People lift a water tank of 4 kg out of a cleaning station by this handle, often with wet hands and a jerk that doubles the load to 80 N. It spans a finger well in the tank's flat polypropylene lid: the opening is 46 mm wide and 72 mm long with 8 mm corners, 30 mm deep, and the station's own lid closes 15 mm above the tank lid. Fingers must reach under it from both sides. Each product has two tanks, so 120,000 are needed a year.

An 80 N pull in the middle of a 72 mm span bends the handle with 80 × 72 / 4 = 1,440 N mm. A flat strip would be too limp, so I make a channel: a 14 mm wide top, 2.4 mm thick, with 2 mm walls reaching 8 mm down into the well. Stress at their lower edge, where draft leaves them 1.7 mm thick, is about 17 MPa, which polypropylene carries.

It is moulded in the lid's own material so that it can be welded. The top runs 8 mm past the opening at each end, which gives about 108 mm² of weld a side. The pull tries to peel these welds, so they need a lift test.

The walls close into a ring 71 mm long that drops into the 72 mm opening and locates the grip lengthwise for welding. Across the 46 mm nothing locates it, so the welding fixture must hold it in the middle. Fingers have 16 mm beside it and about 22 mm below. Only 2.4 mm stands above the lid.

The part in build123d (millimetres):

```python
"""Tank grip. A channel, welded across the lid's well."""

from build123d import *

WALL = 2.4
DRAFT = 1.0
GRIP_SPAN = 72
GRIP_W = 12


def rect(x0, x1, y0, y1, r=0):
    with BuildSketch() as sketch:
        with Locations(((x0 + x1) / 2, (y0 + y1) / 2)):
            RectangleRounded(abs(x1 - x0), abs(y1 - y0), r) if r else Rectangle(abs(x1 - x0), abs(y1 - y0))
    return sketch.sketch


def plate(w, h, r=0, at=(0, 0)):
    return rect(at[0] - w / 2, at[0] + w / 2, at[1] - h / 2, at[1] + h / 2, r)


def prism(profiles, z0, z1, taper=DRAFT, plane=Plane.XY):
    """Solids that have the profiles at z0 and narrow by the draft toward z1."""
    way, start, solids = plane.z_dir * (1 if z1 > z0 else -1), plane.offset(z0), []
    for profile in profiles if isinstance(profiles, list) else [profiles]:
        for face in profile.faces():
            solid = Solid.extrude(start * face, way * abs(z1 - z0))
            sides = [side for side in solid.faces() if abs(side.normal_at().dot(way)) < 0.5]
            solids.append(solid.draft(sides, Plane(start.origin, z_dir=way), taper) if taper else solid)
    return solids


def pad(*args, **words):
    add(prism(*args, **words))


with BuildPart() as grip:
    pad(plate(GRIP_W + 2, GRIP_SPAN + 16, 3), 0, WALL)
    pad(plate(GRIP_W, GRIP_SPAN - 1, 3) - plate(GRIP_W - 4, GRIP_SPAN - 5, 1), 0, -8)

result = grip.part
```
